Thin posts hold up the tower on a robot's back, and a fitting is needed at both ends of each to join it to a flat plate. The post is an aluminium tube, 8 mm outside with a 1 mm wall, standing square to the plate on the axis of a 3.4 mm hole. An M3 screw comes through that hole and reaches 7 to 8 mm beyond the plate's face. Lifting the robot by one handle pulls a post with 100 N, and the tower should not rock when the robot trots. With eight on a robot, 16 are made in a year.

The tube's wall is too thin to thread, so the fitting takes the tube in one end and the screw in the other. Both lie on one axis, which makes it a turned part, cut from 6061-T6 bar.

It is 13 mm across and 22 mm long, shared equally. The lower 11 mm is threaded M3, more than the 8 mm that the longest screw reaches. The upper 11 mm is an 8.1 mm socket in which the post is bonded. The bond covers π × 8 × 11 = 276 mm², so 100 N loads it with only 0.36 MPa. The depth is there to hold the post upright.

The 13 mm end face gives a wider foot on the plate than the post itself, which helps against rocking. The tube stops on the step at the bottom of the socket. The outer edge at the socket's mouth has a 0.8 mm chamfer.

CAD program (build123d, mm):

```python
"""Post collar."""

from build123d import *

LEAD_IN = 0.3
BOND = 0.1  # on the diameter, so the bond line is 0.05 thick
POST_D = 8
COLLAR_D = 13
COLLAR_LENGTH = 22
COLLAR_BORE = 11
ADD, CUT = Mode.ADD, Mode.SUBTRACT
UP = (Align.CENTER, Align.CENTER, Align.MIN)


def disc(d, z0, z1, mode=ADD):
    """A cylinder between two heights, at each of the current places."""
    with Locations((0, 0, min(z0, z1))):
        Cylinder(d / 2, abs(z1 - z0), align=UP, mode=mode)


def lead_in(part, *rims, size=LEAD_IN):
    """Chamfers the round edges given as (diameter, height)."""
    edges = [e for e in part.edges().filter_by(GeomType.CIRCLE) for d, z in rims
             if abs(2 * e.radius - d) < 0.004 and abs(e.arc_center.Z - z) < 0.004 and abs(e.normal().Z) > 0.999]
    chamfer(edges, size)


with BuildPart() as p:
    disc(COLLAR_D, 0, COLLAR_LENGTH)
    lead_in(p, (COLLAR_D, COLLAR_LENGTH), size=0.8)
    disc(POST_D + BOND, COLLAR_LENGTH - COLLAR_BORE, COLLAR_LENGTH, CUT)
    disc(3, 0, COLLAR_LENGTH, CUT)

result = p.part
```
